- Front of a 12-port patch panel in a 10-inch rack; carries everything else.
- Datum: middle of the front face; x right, z up, y rearwards.
- Rack: M6 screws at x ±118, z ±15.875, up to 1 mm out sideways; unit 44.45 high, 254 wide; rails leave 222 clear.
- Two rows of jack noses pass through, each 92.8 x 15.8, centred at x ±54.5, z -1.8.
- Two bezels lie on the front. From each row's centre, 6 mm posts pass through at 49.7 left and right, and 1.85 mm studs at 11.4 above and below.
- Rear carriers: end legs reach z ±19.7 and stand on the rear face; rims, 43.8 high, start at y 11.3.
- Load: 150 N forwards on the rear face at any port, the outermost at x ±93.25, in line with a terminal row at z ±13.
- Indoors, black.
- 50,000 a year.

The blow bends the plate between the rack screws, so stiffness comes first. It is 1.5 mm HC260LA steel, stamped and bent in a progressive die, then powder coated black.

Flanges along both long edges, 11 mm deep overall, fit between the carriers' legs and the unit's limit, and stop 0.3 mm before the rims. They are 216 mm long and end 3 mm short of each rail. Reliefs 1.5 wide and 3.1 deep let the bends end cleanly.

Each window is 94 x 16.3 mm, which leaves the noses 0.6 at the ends and 0.25 above and below. Its 6.3 mm round-ended notches locate the posts, and 2.1 mm holes take the studs. Slots of 12.5 x 7 take up the error in the rails.

The weak place is the flat neck beside each flange's end. A blow at the end port, on the lower terminal row, puts 122 N on the lower screw. Flanges of 206 mm would end beside the post's notch and leave only the 13.95 mm below it to carry this: 122 N x 14.25 mm / 5.23 mm³ = 332 MPa, over the 280 at which even the hardest DC01 yields, so the neck could stay bent. At 216 mm they run past the notch, and the blow gives 122 N x 9.25 mm / 7.09 mm³ = 159 MPa, if it spreads over the lower half of the neck, 18.9 mm wide. Soft DC01 can yield at 140 MPa, hence HC260LA, which yields at 240 MPa or more. That needs a test.

The model, in FreeCAD:

```python
"""Front plate. Origin: the middle of the front face."""

import FreeCAD as App
import Part
from FreeCAD import Vector

PLAY, ROOM = 0.1, 0.5  # margins for picking out the edges to round
PANEL_L = 253
PANEL_H = 44
PANEL_R = 3
SHEET = 1.5
RACK_X, RACK_Z, SLOT_L, SLOT_W = 236, 31.75, 12.5, 7
FLANGE_L, FLANGE_D, CORNER_R, BEND_R = 216, 11, 0.8, 0.8  # the flanges run past the posts' notches
RELIEF_W, RELIEF_D = 1.5, 3.1  # as wide as the sheet is thick, and past the bend
WINDOW_L, WINDOW_H, NOTCH_W, STUD_Y, STUD_HOLE = 94, 16.3, 6.3, 11.4, 2.1
MODULE_PITCH = 109
PORT_Z = 20.2
PORT_DROP = PANEL_H / 2 - PORT_Z
POST_X = 49.7
MODULE_XS = [-MODULE_PITCH / 2, MODULE_PITCH / 2]
STUD_XYS = [(0, -STUD_Y), (0, STUD_Y)]

X, Y, Z = Vector(1, 0, 0), Vector(0, 1, 0), Vector(0, 0, 1)


def block(length, depth, height, x=0, z=0):
    """A box centred on x and z, from the front face back."""
    return Part.makeBox(length, depth, height, Vector(x - length / 2, 0, z - height / 2))


def slot(length, width, x, z):
    """A round-ended slot along X, as deep as the sheet."""
    r = width / 2
    a = length / 2 - r
    p1, p2 = Vector(x - a, 0, z + r), Vector(x + a, 0, z + r)
    p3, p4 = Vector(x + a, 0, z - r), Vector(x - a, 0, z - r)
    wire = Part.Wire([
        Part.LineSegment(p1, p2).toShape(),
        Part.Arc(p2, Vector(x + length / 2, 0, z), p3).toShape(),
        Part.LineSegment(p3, p4).toShape(),
        Part.Arc(p4, Vector(x - length / 2, 0, z), p1).toShape(),
    ])
    return Part.Face(wire).extrude(Vector(0, SHEET, 0))


def edges_along(shape, axis):
    """The straight edges parallel to an axis."""
    return [
        e for e in shape.Edges
        if isinstance(e.Curve, Part.Line) and abs(e.Curve.Direction.dot(axis)) > 0.999
    ]


channel = block(FLANGE_L, FLANGE_D, PANEL_H - 2 * SHEET)
bends = [e for e in edges_along(channel, X) if e.CenterOfMass.y < PLAY]
channel = channel.makeFillet(BEND_R, bends).translated(Vector(0, SHEET, 0))

plate = block(FLANGE_L, FLANGE_D, PANEL_H)
bends = [e for e in edges_along(plate, X) if e.CenterOfMass.y < PLAY]
plate = plate.makeFillet(BEND_R + SHEET, bends).cut(channel)
corners = [e for e in edges_along(plate, Z) if e.CenterOfMass.y > FLANGE_D - PLAY]
plate = plate.makeFillet(CORNER_R, corners)

ears = block(PANEL_L, SHEET, PANEL_H)
ears = ears.makeFillet(PANEL_R, edges_along(ears, Y))
ears = ears.cut(block(FLANGE_L, SHEET, PANEL_H))
relief_x = (FLANGE_L + RELIEF_W) / 2
reliefs = [
    slot(2 * RELIEF_D, RELIEF_W, x, z).rotated(Vector(x, 0, z), Y, 90)
    for x in (-relief_x, relief_x)
    for z in (-PANEL_H / 2, PANEL_H / 2)
]
ears = ears.cut(reliefs)
corners = [
    e for e in edges_along(ears, Y)
    if abs(e.CenterOfMass.z) > PANEL_H / 2 - PLAY and abs(e.CenterOfMass.x) < RACK_X / 2
]
ears = ears.makeFillet(CORNER_R, corners)
ears = ears.cut([
    slot(SLOT_L, SLOT_W, x, z)
    for x in (-RACK_X / 2, RACK_X / 2)
    for z in (-RACK_Z / 2, RACK_Z / 2)
])

# with a notch for each of a bezel's posts and a hole for each stud
windows = []
for x in MODULE_XS:
    window = block(WINDOW_L, SHEET, WINDOW_H, x, -PORT_DROP)
    window = window.fuse(slot(2 * POST_X + NOTCH_W, NOTCH_W, x, -PORT_DROP)).removeSplitter()
    corners = [e for e in edges_along(window, Y) if abs(e.CenterOfMass.x - x) < POST_X - ROOM]
    windows.append(window.makeFillet(CORNER_R, corners))
    for sx, sy in STUD_XYS:
        windows.append(Part.makeCylinder(STUD_HOLE / 2, SHEET, Vector(x + sx, 0, sy - PORT_DROP), Y))

result = plate.fuse(ears).removeSplitter().cut(windows).removeSplitter()
Part.show(result)
```
